A robot's 70 mm column rises and turns between three small rollers. Their ring turns with it in a thin bearing inside the top flange. Design the piece that closes this ring from above: it keeps the roller axles in and clamps the bearing's inner ring.

Heights are from the plane of the axles' centre lines.

- Axles: 3 mm thick, 12 long, lying across the radius at 38.85 mm from the column's axis, 120 degrees apart, in slots open at the top.
- Rollers: 8 mm across and 4 wide, on hubs 4.4 across and 4.8 wide.
- Roller ring: its flat top is at 1.5 mm; its shoulder holds the bearing from below.
- Bearing: bore 90 mm, top face at 4 mm. The outer ring, which stands still, begins at 96 mm diameter.
- Flange: its ceiling is at 5.5 mm.

Side forces go into the roller ring. The column moves at up to 240 mm/s and 360 degrees/s, in clean air. 400 a year.

The axles must be kept in and the bearing's inner ring clamped, with 4 mm of height between the roller ring and the ceiling. A flat ring does both. It is turned from 6061-T6 tube, as it carries only clamping force.

It is 3.1 mm thick. A lip of 94 mm diameter and 1 mm thickness rests on the inner ring and stays clear of the outer one. The body below the lip is 2.1 mm deep where 2.5 mm is free, so with a bearing of full width a gap of 0.4 mm stays open over the roller ring. Without it the screws could pull ring against ring and leave the bearing loose. A gap of 0.1 mm would be too small: a bearing ring of this bore may be 0.2 mm narrower than nominal, and the keeper would then land on the roller ring with its lip still 0.1 mm above the bearing. With 0.4 mm, the narrowest bearing still leaves 0.2 mm open. The axles can rise no further than the gap, and stay in.

The bore of 71 mm leaves 0.5 mm round the column. The rollers stand higher than the roller ring, so three bays, 6 mm wide, are milled right through. About 3 mm of each axle end stays covered.

Three M3 screws sit midway between the bays. They are countersunk, because only 0.5 mm of air remains above.

CAD program (FreeCAD, mm):

```python
"""Roller keeper. It shuts the axles in, and clamps the bearing's inner ring against the roller ring.

Its underside lies on z = 0, which is 1.9 mm above the axles' centre lines."""

import math
import FreeCAD as App
import Part
from FreeCAD import Vector

CLEAR = {2: 2.4, 2.5: 2.9, 3: 3.4, 4: 4.5, 5: 5.5, 6: 6.6, 8: 9}
BEARINGS = {"607": (7, 19, 6), "608": (8, 22, 7), "7000": (10, 26, 8), "71801": (12, 21, 5), "6806": (30, 42, 7), "6808": (40, 52, 7), "71813": (65, 85, 10),
            "9008": (90, 106, 8)}
COLUMN_D = 70
COLUMN_GAP = 0.5
COLUMN_OPENING_D = COLUMN_D + 2 * COLUMN_GAP
GUIDE_BEARING_Z = 312
GUIDE_SHOULDER_D = 94
GUIDE_SHOULDER_T = 1
ROLLERS = 3
ROLLER_D = 8
ROLLER_W = 4
ROLLER_SQUEEZE = 0.15
AXLE_D = 3
ROLLER_R, ROLLER_Z = (COLUMN_D + ROLLER_D) / 2 - ROLLER_SQUEEZE, GUIDE_BEARING_Z + BEARINGS["9008"][2] / 2
KEEPER_BAY_W = ROLLER_W + 2
GUIDE_SPLIT_Z, GUIDE_TOP, KEEPER_GAP, KEEPER_PCD = ROLLER_Z + AXLE_D / 2, GUIDE_BEARING_Z + BEARINGS["9008"][2] + GUIDE_SHOULDER_T, 0.4, 80  # the bearing may be 0.2 narrow
DOWN = Vector(0, 0, -1)


def polar(r, angle):
    return r * math.cos(math.radians(angle)), r * math.sin(math.radians(angle))


def ring(pcd, count, start=0, centre=(0, 0)):
    """The points of a bolt circle."""
    return [(centre[0] + x, centre[1] + y) for x, y in (polar(pcd / 2, start + k * 360 / count) for k in range(count))]


def drill(shape, points, z, d, depth, way=DOWN):
    return shape.cut([Part.makeCylinder(d / 2, depth, Vector(x, y, z), way) for x, y in points])


def countersink(shape, points, z, m, depth, way=DOWN):
    """For ISO 10642 heads."""
    shape = drill(shape, points, z, CLEAR[m], depth, way)
    return shape.cut([Part.makeCone(1.12 * m, m / 2, 0.62 * m, Vector(x, y, z), way) for x, y in points])


KEEPER_SCREWS = ring(KEEPER_PCD, ROLLERS, 180 / ROLLERS)


def roller_bays(width, height):
    length = ROLLER_D + 5
    bay = Part.makeBox(length, width, height, Vector(ROLLER_R - 2 - length / 2, -width / 2, 0))
    upright = [e for e in bay.Edges if e.BoundBox.ZLength > height / 2]
    bay = bay.makeFillet(1.6, upright)
    return [bay.rotated(Vector(0, 0, 0), Vector(0, 0, 1), k * 360 / ROLLERS) for k in range(ROLLERS)]


opening, journal, top = COLUMN_OPENING_D, BEARINGS["9008"][0] - 0.2, GUIDE_TOP - GUIDE_SPLIT_Z - KEEPER_GAP
shoulder = top - GUIDE_SHOULDER_T
keeper = Part.makeCylinder(journal / 2, shoulder)
keeper = keeper.fuse(Part.makeCylinder(GUIDE_SHOULDER_D / 2, GUIDE_SHOULDER_T, Vector(0, 0, shoulder)))
keeper = keeper.cut(Part.makeCylinder(opening / 2, top)).removeSplitter()
keeper = keeper.cut(roller_bays(KEEPER_BAY_W, top))
keeper = countersink(keeper, KEEPER_SCREWS, top, 3, top)

result = keeper.removeSplitter()
Part.show(result)
```
